- Sixty a year of a driven wheel for the foot of a small indoor walking robot.
- It must roll on rubber, 70 mm over the tread. The tread is a bought ring of round rubber cord, 3 mm thick and 60 mm inside.
- Drive: a four-armed nylon servo horn on the inboard side. The arms span 28 mm and are 5 wide and 2 thick, with 2.4 mm holes on a 22 mm circle. The hub is 8.5 mm across and reaches 5 mm outboard from the arms' inboard face. Its M3 centre screw is fitted from outside.
- Behind the arms' inboard face 0.5 mm is free before the servo within 6.5 mm of the axis, and 2.5 mm further out.
- Loads at the tread: 15 N upward, 13 N sideways; the servo stalls at 0.39 N m.
- The tread must run true to the hub.

Running true decides the process: bore, recess, rim and tyre groove are all milled in one set-up, from acetal.

The rim is 68 mm across, with a groove 3 wide and 2 deep. The ring stretches from 60 to 64 mm, about 7%, and holds itself there with 1 mm standing proud. At 6 mm thick, the wheel keeps a 1.5 mm wall on each side of the groove.

A recess 30 mm across and 2 deep sinks the horn's arms flush, since there is only 0.5 mm behind them near the axis. The 8.7 mm bore centres the wheel on the hub. Four M2 threads in the remaining 4 mm take the drive: at stall each screw sees 390 / (4 x 11) = 9 N.

Four ovals of 24 x 11 mm lighten it and leave spokes where the horn's arms lie. Under the groove 2.5 mm of rim remain at each oval, which 15 N stresses to only a few MPa.

The part in build123d (millimetres):

```python
"""Wheel. z = 0 is the inboard face."""

from build123d import *

WHEEL_D, WHEEL_THICK = 70, 6  # over the tread
TYRE_CORD, TYRE_PROUD = 3, 1  # the tread is a rubber ring, stretched into a groove of the rim
RIM_D, GROOVE_D = WHEEL_D - 2 * TYRE_PROUD, WHEEL_D - 2 * TYRE_CORD
OVAL_LENGTH, OVAL_WIDTH, OVAL_AT, OVALS = 24, 11, 17.5, 4
WHEEL_RECESS_D, WHEEL_RECESS_DEPTH = 30, 2  # takes the horn on the inboard side
EDGE_BREAK = 0.3
M2 = 2
HUB_D = 8.5
STAR_PCD = 22
SEAT_PLAY = 0.2
HORN_SCREWS = 4


def horn_holes(circle):
    return [(p.position.X, p.position.Y) for p in PolarLocations(circle / 2, HORN_SCREWS, start_angle=45)]


with BuildPart() as wheel:
    with BuildSketch():
        Circle(RIM_D / 2)
        with PolarLocations(OVAL_AT, OVALS):
            Ellipse(OVAL_LENGTH / 2, OVAL_WIDTH / 2, mode=Mode.SUBTRACT)
    extrude(amount=WHEEL_THICK)
    with BuildSketch(Plane.XY.offset(WHEEL_THICK / 2)):
        Circle(WHEEL_D / 2)
        Circle(GROOVE_D / 2, mode=Mode.SUBTRACT)
    extrude(amount=TYRE_CORD / 2, both=True, mode=Mode.SUBTRACT)
    with Locations(Plane.XY.reverse()):
        CounterBoreHole((HUB_D + SEAT_PLAY) / 2, WHEEL_RECESS_D / 2, WHEEL_RECESS_DEPTH)
        with Locations(*horn_holes(STAR_PCD)):
            Hole(M2 / 2)
    bore = [e for e in wheel.edges().filter_by(GeomType.CIRCLE) if abs(e.radius - HUB_D / 2) < SEAT_PLAY]
    chamfer(ShapeList(bore).sort_by(Axis.Z)[0], EDGE_BREAK)

result = wheel.part
```
